Needed: 8,000 a year of the sliding piece that sets and snuffs a lamp's flame. It surrounds a fixed wick tube, 7.94 mm across, whose top is 15.5 mm above the deck's floor. The 7 mm wick stands up to 19 mm.

A brass lug moves the piece. The lug is 4.76 mm thick with a 10 mm hole on the wick's axis, and must be fixed to your part for good. Its underside travels from 1.5 to 10.5 mm above the floor. At the bottom of the travel 3.5 mm of wick must be bare; at the top your part must stand at least 5 mm above the wick.

The igniter's flat cover lies 6.9 mm from the axis. The push is about 5 N, off centre, and the rim reaches about 100 °C.

The job is a close slide on a fixed tube, with a firm seat for the lug. Free-cutting C360 brass, turned and drilled from bar, gives both in one chucking.

The bore is 8.2 mm, so the clearance round the tube is 0.13 mm. The length is 15 mm. With the lug at its lowest, the piece reaches from 0.5 to 15.5 mm above the floor: it clears the deck and ends level with the tube. Raised by 9 mm, its rim stands at 24.5 mm, 5.5 mm over the wick, and 6 mm of tube still guides it.

The lower part is turned to 9.9 mm, leaving a 0.05 mm solder gap in the lug's hole. A shoulder 5.76 mm up stops the lug, with 1 mm of seat showing below it. Above, the body is 11 mm across, 1.4 mm clear of the igniter. The rim is bevelled by 0.8 mm.

CAD program (OpenSCAD, mm):

```openscad
// Wick sleeve. Z = 0 is its lower end, 0.5 mm above the deck's floor with the lug at its lowest.

$fn = 96;
eps = 0.01;

SOLDER = 0.05; // gap of a soldered lap
SLEEVE_R = 5.5;
SLEEVE_EDGE = 0.8;
SLEEVE_H = 15;
SLEEVE_BORE = 8.2;
SLEEVE_FOOT = 1;
LUG_T = 4.76;
LUG_BORE = 10;
SLEEVE = [
    [LUG_BORE / 2 - SOLDER, 0],
    [LUG_BORE / 2 - SOLDER, SLEEVE_FOOT + LUG_T],
    [SLEEVE_R, SLEEVE_FOOT + LUG_T],
    [SLEEVE_R, SLEEVE_H - SLEEVE_EDGE],
    [SLEEVE_R - SLEEVE_EDGE, SLEEVE_H],
];

difference() {
    rotate_extrude()
        polygon(concat([[0, 0]], SLEEVE, [[0, SLEEVE_H]]));
    translate([0, 0, -eps])
        cylinder(h = SLEEVE_H + 2 * eps, d = SLEEVE_BORE);
}
```
